A leaf only 0.05 mm thick and 3.4 mm wide is the pivot of a measuring arm, and its fixed end must be pressed against a flat seat so that bending always starts at the same line. From that line the seat reaches back 5.1 mm; it has an M1.6 thread at 1.8 mm and a 0.8 mm dowel at 4.1 mm, both on the centreline. The arm rocks by 0.95 degrees around the clamp, through a window 3.9 mm wide that ends 0.3 mm behind the seat. A round cover leaves 2.4 mm under the leaf, at the edge of a 3.2 mm screw head, for everything that holds it. One goes into each of 1,200 instruments a year.

The leaf can't be held by a screw head alone: a round head would grip it at one spot and leave the bending line undefined. A small plate spreads the force to a straight edge.

I cut it by laser from 0.5 mm stainless 304, ten times as thick as the leaf. With a 1.3 mm screw head it takes 1.8 mm, which leaves about 0.6 mm to the cover.

The plate is 5.1 x 3.4 mm, the same as the seat, so plate and seat end at one line, and the arm's window clears it by 0.25 mm a side. The screw hole is 1.8 mm. The dowel hole is 0.9 mm, close enough to keep the plate from turning with the screw as it is tightened. Between the holes 0.95 mm of metal remains. The corners are rounded to 0.5 mm, which leaves 2.4 mm of straight edge at the bending line.

The part in OpenSCAD (millimetres):

```openscad
// Pivot clamp. The bending line is its edge at x = 17.5, and the seat reaches back
// from there toward smaller x. The leaf lies on the top face.

$fn = 96;

SMALL_CLEAR = 1.8;
BOND = 0.05;  // play round the dowel, a side
PIVOT_X = 18;
PIVOT_FREE = 1;
PIVOT_W = 3.4;
PIVOT_SEAT = [12.4, PIVOT_X - PIVOT_FREE / 2];
PIVOT_SCREW = 15.7;
PIVOT_PIN_X = 13.4;
PIVOT_PIN = [0.8, 3];
CLAMP_T = 0.5;
CORNER_R = 0.5;

module blank(x, width, r) {
    hull()
        for (px = [x[0] + r, x[1] - r], py = [-width / 2 + r, width / 2 - r])
            translate([px, py])
                circle(r);
}

linear_extrude(CLAMP_T)
    difference() {
        blank(PIVOT_SEAT, PIVOT_W, CORNER_R);
        translate([PIVOT_SCREW, 0])
            circle(SMALL_CLEAR / 2);
        translate([PIVOT_PIN_X, 0])
            circle(PIVOT_PIN[0] / 2 + BOND);
    }
```
